Each corner of a 244 kg vehicle rests on a swivel castor, whose 100 x 85 mm plate needs a rigid seat; 200 seats are wanted a year. Take x and y from the vehicle's centre. The castor's swivel axis is at (243, 320), with M8 screws on 60 x 80 mm, and its wheel touches the ground up to 30 mm off that axis. The seat joins a wall at x = 140, which runs from y = 130 to 335, and another at y = 130. A post with a 16 mm spigot stands on it at (200, 200). Two cover lugs, 32 mm wide, join it at x = 310, y = 165 and 275. A moving arm 12 mm thick reaches to y = 136 at x = 214. Depending on the corner, it also takes a strap (M5 at 159, 255), a switch (M4 at 153 and 217, 322) or a charger (M4 at 243, 223 and 347). If the vehicle leans onto two castors, each carries 1,200 N.

A flat 12 mm plate in S235 does this without ribs. With the wheel trailed outward the load acts 133 mm from the wall: 1,200 x 0.133 = 160 N m. Taken by the 205 mm edge alone, that gives 32 MPa. A 5 mm plate would see 187 MPa, close to yield, and would bend visibly as the load shifts. The thickness also lets the castor's M8 screws bite straight into tapped holes, so no nuts are needed underneath.

Laser cutting gives the outline and the spigot's hole; the threads are drilled and tapped. Two tabs reach out to x = 310 for the cover lugs, and a notch 20 mm wide and 12 mm deep clears the moving arm. The post's spigot drops into a 16.3 mm hole, which places it for welding.

Every plate has the holes for strap, switch and charger, although no corner uses them all. Turned over, the same plate then fits left or right, so there is one part to cut and stock.

CAD program (CadQuery, mm):

```python
"""Castor shelf. One shape serves all four corners, so each has the holes for the strap, the isolator and the charge regulator."""

import cadquery as cq

BASE_W = 636
BAND_T = 3
PLATE_T = 5
SHELF_T = 12
FLOOR_Z = 30
BAY_X = 135
BAY_Y = 125
CASTOR_AT = (243, 320)
POST_AT = (200, 200)
POST_SPIGOT = 16
COVER_LUG, COVER_LUG_Y = 32, (165, 275)  # screwed from the sides, the covers slide out from under the cabinet
ROCKER_X = 208
ROCKER_T = 12
STRAP_FOOT = 26
EAR = 14


class Unit:
    """A bought box that stands on z = 0. ears: the axis that its mounting flanges lie on; sockets: plug, place on the box, way out."""

    def __init__(self, sold_as, size, finish, grams, ears, sockets):
        self.sold_as = sold_as
        self.size = size
        self.finish = finish
        self.grams = grams
        self.ears = ears
        self.sockets = sockets


TOP, LEFT = (0, 0, 1), (-1, 0, 0)
UNITS = {
    "Traction battery": Unit("LiFePO4 battery 25.6 V 40 Ah with BMS protection, thermistor, RS-485 charge gauge, 30 A main fuse and 15 A charge fuse", (266, 156, 112), "blue plastic", 9000, "",
                             {"main": ("XT60", (70, -35, 112), TOP), "charge": ("XT60", (70, 5, 112), TOP), "gauge": ("Micro-Fit 3", (-70, 5, 112), TOP)}),
    "Base isolator": Unit("battery isolator 40 A, 2 poles, padlockable, with fused outlets of 5 A and 1 A", (50, 76, 52), "grey plastic", 260, "x",
                          {"in": ("XT60", (0, 26, 52), TOP), "out": ("XT60", (0, 0, 52), TOP), "aux": ("XT30", (0, -26, 52), TOP), "release": ("Micro-Fit 2", (-25, 22, 43), LEFT)}),
    "Charge regulator": Unit("charge regulator 30 V, separate outputs of 10 A and 25 A, each blocking reverse current", (70, 110, 45), "black anodised aluminium", 600, "y",
                             {"in": ("XT90", (-12, 35, 45), TOP), "traction": ("XT30", (-12, -5, 45), TOP), "arm": ("XT60", (-12, -35, 45), TOP)}),
}
SHELF_UNITS = {"Base isolator": (185, -322), "Charge regulator": (243, 285)}
TRACTION_STRAP_Y = 255
CASTOR_H = 100  # total height, floor to plate top
CASTOR_PL = 100  # plate length
CASTOR_PW = 85  # plate width
CASTOR_HX = 80  # bolt holes apart, along the plate's length
CASTOR_HY = 60  # bolt holes apart, along its width


def grid(x, y):
    """The four corners of a centred rectangle."""
    return [(i * x / 2, j * y / 2) for i, j in ((1, 1), (-1, 1), (-1, -1), (1, -1))]


def moved(points, centre):
    return [(x + centre[0], y + centre[1]) for x, y in points]


def unit_holes(name, centre=(0, 0)):
    """The mounting holes of a bought unit."""
    (long, wide, _), ears = UNITS[name].size, UNITS[name].ears
    span, pitch = (long + EAR, wide - 24) if ears == "x" else (wide + EAR, long - 24)
    holes = grid(span, min(pitch, 340)) if pitch > 60 else [(span / 2, 0), (-span / 2, 0)]
    return [(centre[0] + (a if ears == "x" else b), centre[1] + (b if ears == "x" else a)) for a, b in holes] if ears in ("x", "y") else []


def strap_arch(name):
    """Half the width and the height that a strap spans. The traction pack's goes over its bay, from shelf to shelf."""
    long, _, high = UNITS[name].size
    return (BAY_X + PLATE_T, FLOOR_Z + PLATE_T + high - CASTOR_H - SHELF_T) if name == "Traction battery" else (long / 2, high)


def strap_holes(name, centre):
    return [(centre[0] + s * (strap_arch(name)[0] + STRAP_FOOT - 7), centre[1]) for s in (1, -1)]


LUG_X = BASE_W / 2 - BAND_T - PLATE_T
ROCKER_MID = ROCKER_X + ROCKER_T / 2

inner, near, (outer, far) = BAY_X + PLATE_T, BAY_Y + PLATE_T, (CASTOR_AT[0] + CASTOR_PW / 2 + 3.5, CASTOR_AT[1] + CASTOR_PL / 2 + 3.5)
unit_screws = [p for name, (x, y) in SHELF_UNITS.items() for p in unit_holes(name, (x, abs(y)))]

shelf = (
    cq.Workplane("XY")
    .polyline([(inner, near), (outer, near), (outer, far), (inner, far)])
    .close()
    .extrude(SHELF_T)
    .edges("|Z and >Y")
    .fillet(10)
)
lugs = (
    cq.Workplane("XY")
    .pushPoints([(LUG_X - 40 / 2, y) for y in COVER_LUG_Y])
    .rect(40, COVER_LUG + 12)
    .extrude(SHELF_T)
)
# the rocker's tail passes here
rocker_notch = (
    cq.Workplane("XY")
    .moveTo(ROCKER_MID, near)
    .rect(ROCKER_T + 8, 24)
    .extrude(SHELF_T)
    .edges("|Z")
    .fillet(3)
)
shelf = shelf.union(lugs).cut(rocker_notch)

for points, d in (
    (moved(grid(CASTOR_HY, CASTOR_HX), CASTOR_AT), 8),
    ([POST_AT], POST_SPIGOT + 0.3),
    (unit_screws, 4),
    (strap_holes("Traction battery", (0, TRACTION_STRAP_Y))[:1], 5),
):
    shelf = shelf.cut(cq.Workplane("XY").pushPoints(points).circle(d / 2).extrude(SHELF_T))

result = shelf
```
